- Deck on which a quadcopter's pilot straps the battery.
- Datum: aircraft centre, x left, y aft, in mm.
- Rests on posts at (±12.5, ±53.5) and (±12.5, 112.5) and on two camera plates at (±14.25, -90), each with an M3 screw from above.
- The battery is 140 x 50 and lies lengthwise, anywhere between y -50 and 100. It is held by straps 15 wide that pass through the deck.
- A rubber pad, 2 thick and with slots for the straps, is stuck on the deck and keeps the battery off the screws' heads, which are 1.65 high.
- An action camera's mount shares the four front screws.
- Battery and load press down with 89 N at full thrust, spread along the deck.
- A capacitor lies 2.9 below the underside, from y 30.5 to 50.5; its can may be 0.5 thicker.
- Outdoor use; 3,000 a year; weight counts.

The longest free span is 107 mm, between the posts at y ±53.5. There the plate is 29 mm wide, and a pair of strap slots takes out 10.8 mm, leaving 18.2 mm. With the load spread along the span, 89 × 107 / 8 = 1,190 N mm. In 2 mm sheet that gives 98 MPa, or 101 MPa with the slots' edges rounded, well within 7075-T6. Taken as simply supported and slotted all along, it would sag 1.7 mm, so it stays clear of the capacitor. The strap near y 38 runs between the two. A pack 140 mm long puts at most 89 × 107 / 140 = 68 N on this span, and over the capacitor, whose front end is 23 mm from the posts, the sag is then 1.7 × 68 / 89 × 0.63 = 0.8 mm. Above the thickest can that leaves 2.4 - 0.8 = 1.6 mm, so the webbing there may be 1.5 mm thick.

It is laser cut, drilled and anodised. Eight pairs of slots run from nose to tail; the four long pairs, centred near y -38, 0, 38 and 94, take the 15 mm straps. Slots on both sides of a central strip, 5.6 mm wide, let a strap pass under the strip and up round the pack. Their ends slant, and their corners are rounded by 1.2 mm. That does not spare the webbing, which bends over the slots' long edges: left square, these could cut the strap and drop the battery. So the four long pairs are rounded by 0.5 mm all round, on both faces, before the plate is anodised. The rounding cutter's tip is 2 mm across, to follow the slots' corners.

The edge swells round each screw and draws in between them to save weight.

The part in CadQuery (millimetres):

```python
"""Top plate."""

import math
import cadquery as cq

TOP_T = 2
M3_CLEAR = 3.2
POST_X, POST_Y, TAIL_POST_Y = 12.5, 53.5, 112.5
NOSE_X = 14.25
NOSE_TOP_Y = -90
TOP_OUTLINE = [(7, -86.5, 4), (10.5, -89, 2), (10.5, -93.7, 2.5), (18, -93.7, 3.5), (18, -85, 4), (13.5, -80, 4), (13.5, -64, 4), (16, -60, 4), (16, -49, 4),
               (14.5, -46, 4), (14.5, 47, 4), (16, 50, 4), (16, 57, 4), (14.5, 60, 4), (14.5, 106, 4), (16.2, 109, 4), (16.2, 116, 3.4), (9, 116, 3), (7, 114.5, 3)]
SLOT_IN, SLOT_OUT, SLOT_R = 2.8, 8.2, 1.2
STRAP_W, STRAP_EDGE_R = 15, 0.5  # square edges would cut the straps
SLOTS = [(-22, -19.5, -14, -16.5), (-10.5, -8, 7.5, 10), (15, 12.5, 18, 20.5), (28.5, 26, 46.5, 49), (56.5, 59, 64.5, 62), (66, 68.5, 78, 75.5)]
NOSE_SLOT, TAIL_SLOT = (-50, -47.5, -26, -28.5), (81.5, 84, 103, 105.5)


def outline(corners):
    """A closed wire of straight lines through corners (x, y, radius)."""
    points = [cq.Vector(x, y) for x, y, _ in corners]
    runs = []
    for k, (_, _, radius) in enumerate(corners):
        here = points[k]
        back, on = (points[k - 1] - here).normalized(), (points[(k + 1) % len(points)] - here).normalized()
        half = back.getAngle(on) / 2
        tangent = radius / math.tan(half)
        runs.append([here + back * tangent, here + (back + on).normalized() * (radius / math.sin(half) - radius), here + on * tangent])
    start = runs[-1][-1]
    wire = cq.Workplane("XY").moveTo(start.x, start.y)
    for first, middle, last in runs:
        wire = wire.lineTo(first.x, first.y).threePointArc((middle.x, middle.y), (last.x, last.y))
    return wire.close()


def both_sides(half):
    """The corners of a left half, followed by their mirror images."""
    return list(half) + [(-c[0], *c[1:]) for c in reversed(half) if c[0]]


def pair(x, y):
    return [(x, y), (-x, y)]


def four(x, y):
    return pair(x, y) + pair(x, -y)


def slot_corners(slot, hand):
    return [(hand * x, y, SLOT_R) for x, y in zip((SLOT_IN, SLOT_OUT, SLOT_OUT, SLOT_IN), slot)]


POST_HOLES = four(POST_X, POST_Y)
TAIL_POST_HOLES = pair(POST_X, TAIL_POST_Y)
TOP_HOLES = pair(NOSE_X, NOSE_TOP_Y) + POST_HOLES + TAIL_POST_HOLES

plate = outline(both_sides(TOP_OUTLINE)).extrude(TOP_T)
for slot in [NOSE_SLOT, *SLOTS, TAIL_SLOT]:
    for hand in (1, -1):
        plate = plate.cut(outline(slot_corners(slot, hand)).extrude(TOP_T))

# the slots long enough for a strap are rounded on both faces
strap_slots = [wire for face in plate.faces("|Z").vals() for wire in face.innerWires() if wire.BoundingBox().ylen > STRAP_W]
plate = plate.newObject(strap_slots).edges().fillet(STRAP_EDGE_R)

plate = plate.cut(cq.Workplane("XY").pushPoints(TOP_HOLES).circle(M3_CLEAR / 2).extrude(TOP_T))

result = plate
```
